- Frame side of a folding arm's hinge on a farm drone. Four per drone, two of them mounted upside down.
- Datum: centre of the plane where the open arm stops; x along the arm, y toward the hinge, z along the hinge pin.
- Frame pad at x = -7, with M6 threads at y ±30, z ±19.
- Hinge pin: 10 mm, at x 16, y 33, with a shank 66 mm long. Catch pin: 6 mm, 60 mm long, at x 14, y -34; it stays in this part.
- The arm's root is 49.7 mm high and needs to slide in between.
- A 26 mm way for cables at the centre; a 6 mm sensor barrel along x at y -42.
- Load: 300 N upward, 706 mm out.
- Dust, spray, hosing; 40,000 a year.

The arm puts 300 × 0.706 = 212 N m into this part, and the pins must stay parallel. A fork with two ears on a 7 mm plate does that. I die-cast it in A380 and machine only what has to fit.

The ears are cast with 0.5 mm to spare on each side at the root, which the draft brings down to 0.2 mm at the tips, then milled to a 50 mm gap and, at the hinge, to 66 mm outside. That leaves 8 mm of ear. If the hinge pin, 690 mm from the load, took all the bending, each ear would see 3.6 kN, or 45 MPa of bearing pressure. At the catch pin the ears are about 5 mm thick. Both pin holes are reamed in line, the catch pin's to 5.98 mm for a press fit.

The form is the same above and below its middle plane, so one casting serves all four hinges.

The upper or lower pair of M6 screws pulls with about 2 kN each. The screw holes, the cable way and the sensor's hole are cast with draft.

CAD program (CadQuery, mm):

```python
"""Hinge fork."""

import cadquery as cq

FINE_DRAFT = 0.6
CLEAR = {2.9: 3.3, 3: 3.4, 3.5: 4.0, 4: 4.5, 5: 5.5, 6: 6.6}
FORK_PLATE, FORK_HALF, FORK_GAP, FORK_HIGH, FORK_REACH, EAR_FOOT, EAR_STOCK = 7, 47, 50, 66, 30, 1, 0.6
FORK_BOLTS = [(y, z) for y in (-30, 30) for z in (-19, 19)]
HINGE = (16, 33)
HINGE_D = 10
CATCH = (14, -34)
CATCH_D = 6
CATCH_LONG = 60
SENSOR_Y = -42
CABLE_WAY = 26


def reamed_bore(xy, d, high):
    """A machined hole that enters at the top, with a chamfered mouth, and runs down through both ears."""
    r = d / 2
    return (
        cq.Workplane("XZ", origin=(*xy, high / 2))
        .polyline([(0, 0.5), (r + 0.9, 0.5), (r, -0.4), (r, -high - 2), (0, -high - 2)])
        .close()
        .revolve(360, (0, 0), (0, 1))
    )


def make_hinge_fork():
    """x = 0 is the stop face. The ears are thicker at the hinge, and milled there on both sides."""
    back = -FORK_PLATE
    plate = cq.Workplane("YZ", origin=(back, 0, 0))
    fork = plate.rect(100, FORK_GAP + 2).extrude(FORK_PLATE)
    for s in (1, -1):
        for start, high in ((-50, CATCH_LONG), (HINGE[1] - 14, FORK_HIGH)):
            ear = (
                cq.Workplane("YZ", origin=(back, 0, 0))
                .center((start + 50) / 2, s * (FORK_GAP + high) / 4)
                .rect(50 - start, (high - FORK_GAP) / 2 + 2 * EAR_STOCK)
                .extrude(FORK_REACH - back, taper=FINE_DRAFT)
            )
            fork = fork.union(ear)

    plan = (
        cq.Workplane("XY", origin=(0, 0, -40))
        .polyline([(back, -FORK_HALF), (FORK_REACH - 5, 2 - FORK_HALF), (FORK_REACH, FORK_HALF), (back, FORK_HALF + 1)])
        .close()
        .extrude(80)
        .edges("|Z")
        .edges("not <X")
        .fillet(9)
    )
    fork = fork.intersect(plan)

    # cable way and sensor hole narrow toward the back, bolt holes toward the stop face
    cable_way = cq.Workplane("ZY").circle((CABLE_WAY + 0.4) / 2).extrude(FORK_PLATE, taper=2)
    sensor = cq.Workplane("ZY").center(0, SENSOR_Y).circle(6.6 / 2).extrude(FORK_PLATE, taper=2)
    bolts = (
        cq.Workplane("YZ", origin=(back, 0, 0))
        .pushPoints(FORK_BOLTS)
        .circle((CLEAR[6] + 0.4) / 2)
        .extrude(FORK_PLATE, taper=2)
    )
    fork = fork.cut(cable_way).cut(sensor).cut(bolts)

    # machined faces and bores
    gap = cq.Workplane("YZ").rect(100, FORK_GAP).extrude(FORK_REACH)
    ear_sides = (
        cq.Workplane("YZ", origin=(EAR_FOOT, 0, 0))
        .pushPoints([(0, s * (FORK_HIGH / 2 + 2)) for s in (1, -1)])
        .rect(100, 4)
        .extrude(FORK_REACH - EAR_FOOT)
    )
    return (
        fork.cut(gap)
        .cut(ear_sides)
        .cut(reamed_bore(HINGE, HINGE_D, FORK_HIGH))
        .cut(reamed_bore(CATCH, CATCH_D - 0.02, CATCH_LONG + 1))
    )


result = make_hinge_fork()
```
